Sweeps dirt from walls and corners into the path of a floor robot. Heights from the floor, radii from the brush's axis, mm.
- Must touch the floor out to a radius of about 70; a room corner is 62 away with the robot against both walls.
- Drive: a hexagonal post 5.04 across flats, z = 15.4 down to 10, with a hole for a 2.2 screw in its end.
- Above it, a round nose of the housing, 8.4 in radius at its end, comes down to z = 15.6. Hair must not wind into the gap.
- The robot's belly is 8 above the floor from a radius of 29 outward.
- Turns at about 400 rpm, counterclockwise seen from above; 0.38 N·m in a jam.
- Sweeps against skirting boards and chair legs without marking them, and should shed long hair.
- 50,000 a year, plus spares.

Furniture contact calls for a soft body, and fine dust in corners calls for bristles. So TPU is moulded over three nylon tufts, which it grips without glue.

The hub is a cup 23 mm across, open upward. Its rim reaches 1.1 mm above the end of the housing's nose and surrounds it, so hair has to turn a corner to get in. A hexagonal socket takes the torque, and the screw's head is sunk in the hub's underside. A socket in the TPU itself is too weak for a jam: the post bears on half of each flat, 1.46 × 4.7 mm, with 380/(6 × 0.97) = 65 N, or 9.5 MPa. Soft TPU, with a modulus of about 40 MPa, gives some 0.4 mm under that, and the post's corners stand out no further, so it can slip round. So socket and screw seat are in a PA6 core, 9 mm across, that goes into the mould with the tufts. PA6 has a modulus of about 1,000 MPa even when damp, and gives only 0.4 × 40/1,000 = 0.02 mm. It doesn't yield to a tight post either, so the socket is 5.1 mm across flats, which leaves 0.03 mm of play on each side. A flange on the core, 16 mm across and 1.5 mm thick, lies within the cup's floor and has six 2 mm holes, 6.3 mm from the axis, that the TPU fills. In a jam each of these plugs carries 380/(6 × 6.3) = 10 N, or 3.2 MPa, about a tenth of what TPU bears. Core and tufts are pieces of their own: the model draws the core as `core`, and its result is the TPU body with their beds.

Three curved arms, 3.6 mm thick, slope down from the hub and stay below the belly. They narrow from about 9 to 5 mm, so they bend near their ends. The tufts trail at 45° from a radius of 35 mm and reach 71 mm. In a jam the tips push with only 0.38/0.071 = 5.4 N.

All three arms stand on one side, 75° apart. The other side is free, so that hair can slide off.

The model, in FreeCAD:

```python
"""Side brush."""

from math import cos, radians, sin

import FreeCAD as App
import Part
from FreeCAD import Vector

BRUSH_ARMS, BRUSH_ARM_R, TUFT_WAY = (-39, 36, 111), 35, -45  # the angles of the arms' ends are from +x; all three to one side, so that hair slides off
ORIGIN, UP = Vector(0, 0, 0), Vector(0, 0, 1)


def polar(r, angle, about=ORIGIN):
    return about + Vector(r * cos(radians(angle)), r * sin(radians(angle)), 0)


def strip(low, high):
    """The face between two arcs, each given by three points."""
    return Part.Face(Part.Wire([
        Part.Arc(*low).toShape(),
        Part.makeLine(low[2], high[2]),
        Part.Arc(*high).toShape(),
        Part.makeLine(high[0], low[0]),
    ]))


def spun(profile, start=0, arc=360):
    """A profile of (radius, height) points turned about the z axis."""
    points = [Vector(r, 0, z) for r, z in profile]
    face = Part.Face(Part.makePolygon(points + points[:1]))
    return face.revolve(ORIGIN, UP, arc).rotated(ORIGIN, UP, start)


def brush_slope(below, above):
    """The cone in which the brush's arms droop to the floor, from below its middle to above it."""
    line = [(8, 9.9), (22, 7.2), (42.5, 0)]
    section = strip([Vector(r, 0, z - below) for r, z in line], [Vector(r, 0, z + above) for r, z in line])
    return section.revolve(ORIGIN, UP, 360).rotated(ORIGIN, UP, 100)


def make_tuft_root():
    """The root of a flat bundle of nylon bristles, bent by the floor; x runs out from the end of its arm."""
    root = 1.6
    low, high = [
        [Vector(-4, -root, z0), Vector(5, -root, z1), Vector(14, -root, z2)]
        for z0, z1, z2 in ((3.1, 1.0, 0.05), (4.7, 2.5, 1.3))
    ]
    return strip(low, high).extrude(Vector(0, 2 * root, 0))


centre = [(polar(8.5, 48), 60), (polar(22.5, 22), 80), (Vector(BRUSH_ARM_R, 0, 0), TUFT_WAY + 90)]
edges = [[polar(way * half, across, p) for (p, across), half in zip(centre, (4.4, 2.9, 2.6))] for way in (1, -1)]
plan = strip(*edges)
arm = plan.extrude(Vector(0, 0, 14)).common(brush_slope(1.8, 1.8)).Solids[0]
arm = arm.makeFillet(0.9, [e for e in arm.Edges if e.Length > 22])
tuft_root = make_tuft_root()
tuft_root.Placement = App.Placement(Vector(BRUSH_ARM_R, 0, 0), App.Rotation(UP, TUFT_WAY))
arm = arm.cut(tuft_root)

flange_holes = [Part.makeCylinder(1, 1.5, polar(6.3, 60 * k) + Vector(0, 0, 8.1)) for k in range(6)]  # the TPU fills them
blank = spun([(0, 6.6), (4.5, 6.6), (4.6, 8.1), (8, 8.1), (8, 9.6), (4.6, 9.6), (4.5, 15.2), (0, 15.2)]).cut(flange_holes)

hub = spun([(0, 6.6), (6.5, 6.6), (10, 7.8), (11.3, 10), (11.5, 16.7), (0, 16.7)])
arms = [arm.rotated(ORIGIN, UP, a) for a in BRUSH_ARMS]
saddles = [spun([(10.4, 9.6), (12.5, 9.6), (12.4, 11.6), (11.9, 13.4), (10.4, 13.6)], start=a + 12, arc=52) for a in BRUSH_ARMS]  # the saddles in which the arms leave the hub
part = hub.multiFuse(arms + saddles).removeSplitter()
part = part.cut(spun([(0, 16.7), (9.7, 16.7), (9.5, 12.4), (8, 10.6), (0, 10.6)]))
part = part.cut(blank)

result = part  # the TPU, moulded over the core and the tufts
Part.show(result)
```
